Datum: x forward from the channel's rear wall, y outward from the gripper's centre, z up from its axis. Jaws shut.

- Carries one finger and slides 10 mm outward. The opposite jaw is the same piece, turned half round about x.
- Leg space: a channel at x 0 to 18, floor at z −9.5. The flange's seat, a 22 mm bore on the axis, opens the rear wall and grooves the floor. The flange's fork reaches x 3 above the leg, with its underside at z −4.5.
- Cross pin: vertical, 5 mm, at x 4, y 0. It moves to x 14 as the jaw opens.
- The pin's rod, 8 mm thick on the axis, ends at x 9.5.
- Covers at x 18 to 24 leave a gap 10.03 mm high, its rear edges chamfered 0.8 mm.
- Finger: seats at y 7, centred on x 34.5, with M3 screws 12 mm apart and a 3 mm dowel between. Fingers meet at y 0.
- Pin force up to about 155 N on the jaw; rubbing, light grease.
- 400 a year.

The pin moves 10 mm forward while the jaw moves 10 mm out, so the cam is a 45° slot, 5.1 mm wide, with 0.25 mm to spare along each axis at both ends. It lies in a flat leg 4.97 mm thick, which slides between channel and fork with 0.015 mm of play on each side. The leg is 29 mm long in y, to resist the finger's twist.

A neck 10 mm high runs out between the covers to the finger's seat. Its inner face is at y 0.5, so the fingers meet before the jaws do. It is cut back to y 4.3 round the rod, and its top is lowered to z 4 over the channel, 0.5 mm clear of the other jaw's leg.

The slot needs a hard face, but only 1.2 mm of web stands at its ends. So the jaw is milled from 16MnCr5, cased about 0.25 mm deep to keep a tough core there, and ground. The M3 threads and the dowel's hole are masked from the case, which would go right through a thread of 0.5 mm pitch and leave it brittle. A 0.5 mm radius between neck and leg guards against quench cracks.

CAD program (CadQuery, mm):

```python
"""Jaw. Over the whole stroke the leg slides between the channel's floor and the flange's fork, and the neck between the two covers.
The other jaw is the same piece turned over; the two never touch."""

import math
import cadquery as cq

EDGE = 0.3  # broken edges and lead-ins
DOWEL = 3
PRESS = -0.02
CHANNEL_H, CHANNEL_L = 19, 18
GRIP_STROKE = 10  # piston and each jaw
FORK_T = 9
FORK_IN = 3
PIN_SLOT = 5.1
PIN_EDGE = 4
PIN_NOSE = 5.5
OVERRUN = 0.25  # of the pin's slots, past both ends of the stroke
JAW_PLAY = 0.015  # at each face that slides above and below: the jaws are ground to suit their body
JAW_END_PLAY = 0.06  # of the leg, between the channel's wall and the covers
JAW_APART = 0.5  # between one jaw's neck and the other's leg
JAW_IN, JAW_OUT, JAW_H, JAW_L, JAW_LEG = 0.5, 7, 10, 44.5, 18
JAW_HEEL = 11  # the leg's outer end, which bears on the channel's wall beside the flange seat
COVER_RELIEF = 0.8  # chamfer that clears the root of the jaws' necks
JAW_R, JAW_STEP = 0.5, CHANNEL_L + COVER_RELIEF  # corners, and where the neck rises to its full height
JAW_RELIEF, JAW_NECK_X = 4.3, FORK_IN + 1  # room for the piston rod and the fork
FINGER_L = 20
FINGER_HOLES = 12
FINGER_X = JAW_L - FINGER_L / 2


def pair(distance):
    return -distance / 2, distance / 2


JAW_SCREWS = [(0, FINGER_X + x) for x in pair(FINGER_HOLES)]

JAW_BACK, JAW_FRONT = JAW_END_PLAY / 2, CHANNEL_L - JAW_END_PLAY / 2
JAW_SOLE, JAW_SHELF, JAW_CROWN = JAW_PLAY - CHANNEL_H / 2, -FORK_T / 2 - JAW_PLAY, FORK_T / 2 - JAW_APART
JAW_RELIEF_END = PIN_EDGE + PIN_NOSE + 0.2
JAW_NECK = [(JAW_NECK_X, JAW_OUT), (JAW_NECK_X, JAW_RELIEF), (JAW_RELIEF_END, JAW_RELIEF), (JAW_RELIEF_END + JAW_RELIEF - JAW_IN, JAW_IN), (JAW_L, JAW_IN), (JAW_L, JAW_OUT)]
JAW_CAM = math.sqrt(2) * (GRIP_STROKE + 2 * OVERRUN)  # the pin's path along the slot

leg = (
    cq.Workplane("XY", origin=(0, 0, JAW_SOLE))
    .moveTo(JAW_BACK, -JAW_LEG)
    .rect(JAW_FRONT - JAW_BACK, JAW_LEG + JAW_HEEL, centered=False)
    .extrude(JAW_SHELF - JAW_SOLE)
    .edges("|Z")
    .fillet(JAW_R)
    .pushPoints([(PIN_EDGE + GRIP_STROKE / 2, -GRIP_STROKE / 2)])
    .slot2D(JAW_CAM + PIN_SLOT, PIN_SLOT, -45)
    .cutThruAll()
)

neck = (
    cq.Workplane("XY", origin=(0, 0, -JAW_H / 2))
    .polyline(JAW_NECK)
    .close()
    .extrude(JAW_H)
    .edges(cq.selectors.NearestToPointSelector((JAW_RELIEF_END, JAW_RELIEF, 0)))
    .fillet(3.5)
)

# between neck and leg, against cracks in the quench
root = cq.selectors.BoxSelector(
    (JAW_NECK_X - 0.1, JAW_IN - 0.1, -JAW_H / 2 - 0.1),
    (JAW_FRONT + 0.1, JAW_OUT + 0.1, JAW_SHELF + 0.1),
    boundingbox=True,
)
jaw = leg.union(neck).edges("not |Z").edges(root).fillet(JAW_R)

# room for the other jaw's leg
room = (
    cq.Workplane("XY", origin=(0, 0, JAW_CROWN))
    .box(2 * JAW_STEP, 2 * JAW_HEEL, JAW_H, centered=(True, True, False))
    .edges("|Y")
    .fillet(JAW_R)
)

result = (
    jaw.cut(room)
    .copyWorkplane(cq.Workplane("ZX", origin=(0, JAW_OUT, 0)))
    .pushPoints(JAW_SCREWS)
    .hole(3)
    .pushPoints([(0, FINGER_X)])
    .cskHole(DOWEL + PRESS, DOWEL + PRESS + 2 * EDGE, 90)
)
```
